A soft-cased lithium battery rides on a flat metal deck at the bottom of a small research multirotor. Something soft has to lie between them.

1. The battery is 48 x 76 mm in outline. Its edges are rounded to 3 mm, which leaves a flat of 42 x 70 mm on its underside. A strap across its middle pulls it down on the deck. The strap passes through two slots in the deck, 4 mm wide and 20 mm long, one along each long side of the battery; their centres lie 24.5 mm from the battery's middle.
2. With the instruments strapped on top, it weighs 0.28 kg. A landing presses it down with 15 N.
3. The battery is taken out after every flight to be charged. The soft layer must stay on the deck and come away cleanly from the battery.
4. Up to 4 mm of height is free under the battery.
5. One is needed a year. The workshop has no budget for tooling.

I use foam tape 2 mm thick, cut with a knife to the battery's own outline, 48 x 76 mm with 3 mm corner radii. A single pad needs no die.

Full cover keeps the pressure low: 15 N over the battery's flat of 2,940 mm2 is 5 kPa, and no edge of the pad presses a line into the soft case. Strips would save almost nothing in mass and load the case unevenly.

Only the lower face has adhesive. It holds the pad on the deck, while the battery lifts off the plain upper face. The strap squeezes the foam, so the battery stays tight as it settles. The 2 mm thickness uses half of the free height.

With plain long sides, the pad would reach 1.5 mm over each strap slot, where its bare adhesive would catch the strap. So each long side has a notch 2 mm deep and 22 mm long in its middle, which stays 0.5 mm clear of the slot's side and 1 mm clear of its ends. The battery's flat ends 1 mm short of the notches, so it loses no support.

The part in CadQuery (millimetres):

```python
"""Battery pad."""

import cadquery as cq

BATTERY_PAD_T = 2
BATTERY = (48, 76, 26)
STRAP_NOTCH = (2, 22)  # depth and length: keeps the adhesive clear of the deck's strap slots

size, corner, thick = BATTERY[:2], 3, BATTERY_PAD_T

foam = cq.Workplane("XY").rect(*size).extrude(thick).edges("|Z").fillet(corner)
notches = (
    cq.Workplane("XY")
    .pushPoints([(-size[0] / 2, 0), (size[0] / 2, 0)])
    .rect(2 * STRAP_NOTCH[0], STRAP_NOTCH[1])
    .extrude(thick)
)

result = foam.cut(notches)
```
